- Encloses the base under a rinse bath, where water, alcohol and dilute acid drip; 150 a year.
- Datum: bench under the table's axis, x right, y rear, z up, mm.
- Stands on a floor plate, top z 10, underside z 8, ending at x 320.8 and y -110.8. M3 screws come up at (240,-101), (311,-60) and (311,180).
- The floor's rear rim has its outer face at y 215.6, with an M3 thread at x 260, z 20.
- A side wall with its right face at x 204.8 closes the left.
- The lid's underside is z 103.8. Its skirt hangs outside to z 81, inner faces x 320.8, y -110.8 and y 216.8.
- The lid's rear skirt and a back cover are screwed on with M3 at x 235 and 295, z 92.
- A hose coupling hangs on the right face by one M3 screw at y 190, z 64.
- Load: hoses tugged by hand.

Drips from the bath run down this wall, so I make it of 1.2 mm stainless 304, passivated. There is no paint to lift at cut edges.

Three sides fold from one blank into a U, open towards the side wall. The front and right sides turn inwards at the bottom into 18 mm feet, which take pressed-in nuts for the screws from below. All six nuts in this wall must be of the hardened kind made for stainless sheet, as common ones do not bite into 304. The rear has no foot. It runs down past the floor to z 8 and screws flat against the floor's rim.

The top edge stops at z 102.4, which is 1.4 mm under the lid. The lid can then seat on its own screws without riding on a cut edge. Its skirt overlaps the wall by more than 21 mm, so water from above falls outside.

The feet are relieved where they meet at the front corner, because three folds cannot share one point. If the right side ended at z 13 in front of its foot, a slot 19 mm long and 3 mm high would stay open above the floor, where drips can creep in. So I carry this side down to z 10 from y -107.8 to y -92.8. The 3 mm notch at the corner and the 1 mm slit beside the foot get a dab of neutral silicone.

The part in OpenSCAD (millimetres):

```openscad
// Plinth wall.

$fn = 96;
eps = 0.01;

SKIN = 1.2;  // covers and frames; every bend has one thickness inside
FRAME = 2;
SKIN_RELIEF = 2 * SKIN + 0.6;
CLEAR_3 = 3.4;
CLINCH_3 = 4.2;  // shank
FOOT_H = 8;
FLOOR = FOOT_H + FRAME;
DECK_R = 206;
REAR = 218;
WALL_X = DECK_R - SKIN;
PLINTH_R = 322;
PLINTH_F = -112;
PLINTH_Z = 105;
TOWER_R = PLINTH_R - SKIN;
COUPLING_AT = [190, 64];
PLINTH_REAR_SCREW = [260, 20];
PLINTH_SCREWS = [[240, -101], [311, -60], [311, 180]];
SKIRT_SCREWS = [[235, 92], [295, 92]];

left = WALL_X + 0.2;
front = PLINTH_F + SKIN;
rear = REAR - SKIN;

function normal(a, b) = [a.y - b.y, b.x - a.x] / norm(b - a);

function arc(centre, r, start) =
    [for (i = [0 : $fn / 4]) let (a = start + i * 360 / $fn) centre + r * [cos(a), sin(a)]];

// One face of a folded sheet, at radius r in its bends
function face(points, t, r) =
    let (
        last = len(points) - 1,
        n = [for (i = [0 : last - 1]) normal(points[i], points[i + 1])]
    )
    [
        points[0] + (2 * t - r) * n[0],
        for (k = [1 : last - 1])
            each arc(points[k] + 2 * t * (n[k - 1] + n[k]), r, atan2(-n[k - 1].y, -n[k - 1].x)),
        points[last] + (2 * t - r) * n[last - 1]
    ];

// Section of a sheet with square left bends. One face runs through points, and the metal lies to its left.
module fold(points, t) {
    outer = face(points, t, 2 * t);
    inner = face(points, t, t);
    polygon(concat(outer, [for (i = [len(inner) - 1 : -1 : 0]) inner[i]]));
}

module block(x0, x1, y0, y1, z0, z1) {
    translate([x0, y0, z0])
        cube([x1 - x0, y1 - y0, z1 - z0]);
}

module skin_hole(d) {
    translate([0, 0, -eps])
        cylinder(d = d, h = SKIN + 2 * eps);
}

difference() {
    union() {
        translate([0, 0, FLOOR + SKIN_RELIEF])
            linear_extrude(PLINTH_Z - 2 * SKIN - 0.2 - FLOOR - SKIN_RELIEF)
                fold([[left, front], [TOWER_R, front], [TOWER_R, rear], [left, rear]], SKIN);

        // front foot
        translate([left, 0, 0])
            rotate([90, 0, 90])
                linear_extrude(TOWER_R - SKIN_RELIEF - left)
                    fold([[front, FLOOR + 10], [front, FLOOR], [front + 18, FLOOR]], SKIN);

        // right foot
        translate([0, rear - 7, 0])
            rotate([90, 0, 0])
                linear_extrude(rear - 7 - (front + 19))
                    fold([[TOWER_R - 18, FLOOR], [TOWER_R, FLOOR], [TOWER_R, FLOOR + 10]], SKIN);

        block(left, TOWER_R - SKIN_RELIEF, rear - SKIN, rear, FOOT_H, FLOOR + SKIN_RELIEF + eps);
        // the right side reaches the floor in front of its foot
        block(TOWER_R - SKIN, TOWER_R, front + SKIN_RELIEF, front + 18, FLOOR, FLOOR + SKIN_RELIEF + eps);
    }

    translate([PLINTH_REAR_SCREW.x, rear, PLINTH_REAR_SCREW.y])
        rotate([90, 0, 0])
            skin_hole(CLEAR_3);

    // clinch nuts
    for (p = PLINTH_SCREWS)
        translate([p.x, p.y, FLOOR])
            skin_hole(CLINCH_3);
    for (p = SKIRT_SCREWS)
        translate([p.x, rear, p.y])
            rotate([90, 0, 0])
                skin_hole(CLINCH_3);
    translate([TOWER_R - SKIN, COUPLING_AT.x, COUPLING_AT.y])
        rotate([0, 90, 0])
            skin_hole(CLINCH_3);
}
```
